Carrying the cutter head out in front of a small levee mower is this part's job, and its rear end also serves as a stop. Measured forward from the rear of two M5 bolts that hold it on a 25 mm wide block, the second bolt is at 23 mm, the block ends at 31 mm, and the head's clamp plate is screwed on top with M5 at 56 and 106 mm; when the arm swings up level, a fixed jaw must meet its rear end 19.5 mm behind the datum. If the head strikes a stump, 196 N pushes it backward 154 mm below the arm; the work is wet and muddy, and 20 arms are needed a year.

The push makes 196 x 154 = 30 N m of bending all along the arm, so thickness matters most.

Flat bar of 25 x 8 mm in 6061-T6 matches the block's width and needs only sawing, drilling and tapping. The narrowest section is at the second root bolt, where a 5.5 mm hole leaves 19.5 mm of width. It sees about 145 MPa if the block beneath takes none of the bending, against a yield of about 240. At the first clamp screw, clear of the block, a 5 mm thread leaves 20 mm, and that sees about 142 MPa. Bar 6 mm thick would reach 252 MPa there and stay bent.

The two root holes are 5.5 mm, for bolts that go on into the block. The two clamp holes are tapped M5 in the bar itself, so no nuts are needed where the head sits underneath.

The square-sawn rear end lies 19.5 mm behind the first bolt and meets the jaw flat. The bar is 195 mm long and runs on past the clamp plate. It is tumbled and anodised.

The part in build123d (millimetres):

```python
"""Arm. Forward is -x: the rear bolt, from which the brief measures, is at x = -35, and the top face is at z = -12."""

from build123d import *

CLEAR = {3: 3.4, 4: 4.5, 5: 5.5, 6: 6.6, 8: 9}  # clearance holes by thread
ARM_L, ARM_W, ARM_T, ARM_ROOT, ARM_TOP, ARM_SCREWS = 195, 25, 8, -15.5, -12, (-35, -58)
HEAD_X = -116
CLAMP_SCREWS = (-25, 25)
DOWN = (Align.CENTER, Align.CENTER, Align.MAX)

with BuildPart() as arm:
    with Locations((ARM_ROOT - ARM_L / 2, 0, ARM_TOP)):
        Box(ARM_L, ARM_W, ARM_T, align=DOWN)
    with Locations(*[(x, 0, 0) for x in ARM_SCREWS]):
        Hole(CLEAR[5] / 2)
    with Locations(*[(HEAD_X + x, 0, 0) for x in CLAMP_SCREWS]):
        Hole(2.5)

result = arm.part
```
